A power supply's steel case slides into an earthed server bay, and we need a spring contact between its lid and the bay's roof, to earth the case and help close the gap against radio noise. From the case's lower left front corner (x right, y back, z up, mm): the lid's sheet lies between z38.2 and z39, the bay's roof at z40.5. The lid has four windows, 6 wide, y44 to 57, centred at x21.7, 30, 39.2 and 47.5. Behind them, two hollow rivets of 3.8 diameter point down from the lid at x26.9 and 42.3, y61.7. The case goes in with its far y end first, so the roof's edge comes over the windows from behind, and it must come out again without snagging. Under the lid stay above z36. It is swapped only now and then. 200,000 a year.

The contact has to press over a small gap and survive repeated swaps, so I use hard 301 stainless strip, 0.2 thick, from a progressive die. One strip with four fingers needs only the two rivets, in holes of 3.9.

Each finger is 4.6 wide in its 6 window. It rises at 24° from the rear, so the roof's edge rides up a gentle ramp. Its crest stands at about z41.1, and the roof presses it down by about 0.65. The front end dips back under the lid, where nothing can catch it.

With 9 from root to crest, the force is 3 × 193,000 × 0.0031 × 0.65 / 9³ = 1.6 N a finger, about 6 N in all, which barely adds to the push. The root sees 1.6 × 9 / 0.031 = 460 MPa, well inside what hard 301 takes. Bends have a 1.5 inside radius, easy for strip this hard.

CAD program (CadQuery, mm):

```python
"""Earthing spring."""

import cadquery as cq

HEIGHT = 39
T = 0.8  # sheet
ROOF = HEIGHT - T
COLLAR_HOLE = 3.9
SPRING_T, SPRING_X, SPRING_YS = 0.2, 34.6, (58, 65.2)
FINGER_XS = [SPRING_X + d for d in (-12.9, -4.6, 4.6, 12.9)]
FINGER_W = 4.6
FINGER_CREST = (48.8, 41.3)
WINDOW_YS = (44, 57)
SPRING_RIVETS = [(SPRING_X + d, 61.7) for d in (-7.7, 7.7)]


def bent(path, start, end, t, r):
    """Sheet bent along a centre line in the YZ plane, from start to end across it."""
    points = [cq.Vector(*p, 0) for p in path]
    normals = [cq.Vector(0, 0, 1).cross(b - a).normalized() for a, b in zip(points, points[1:])]
    mitres = [
        (a + b) * (t / 2 / (1 + a.dot(b)))
        for a, b in zip(normals[:1] + normals, normals + normals[-1:])
    ]
    outline = [p - m for p, m in zip(points, mitres)]
    outline += [p + m for p, m in zip(points, mitres)][::-1]
    strip = (
        cq.Workplane("YZ", origin=(start, 0, 0))
        .polyline([(p.x, p.y) for p in outline])
        .close()
        .extrude(end - start)
    )
    for p, m, a, b in zip(points[1:], mitres[1:], normals, normals[1:]):
        inward = m if a.cross(b).z > 0 else m * -1
        for corner, radius in ((p + inward, r), (p - inward, r + t)):
            middle = ((start + end) / 2, corner.x, corner.y)
            strip = strip.edges(cq.selectors.NearestToPointSelector(middle)).fillet(radius)
    return strip


z, (front, rear) = ROOF - SPRING_T / 2, WINDOW_YS
path = [(SPRING_YS[0] + 1, z), (rear - 1, z), FINGER_CREST, (front + 0.3, z - 0.3), (front - 2, z - 0.3)]
spring = (
    cq.Workplane("XY", origin=(0, 0, ROOF))
    .moveTo(SPRING_X, sum(SPRING_YS) / 2)
    .rect(FINGER_XS[-1] - FINGER_XS[0] + 2 * 3.5, SPRING_YS[1] - SPRING_YS[0])
    .extrude(-SPRING_T)
    .edges("|Z")
    .fillet(1)
    .pushPoints(SPRING_RIVETS)
    .circle(COLLAR_HOLE / 2)
    .cutBlind(-SPRING_T)
)
for x in FINGER_XS:
    spring = spring.union(bent(path, x - FINGER_W / 2, x + FINGER_W / 2, SPRING_T, 1.5))

result = spring
```
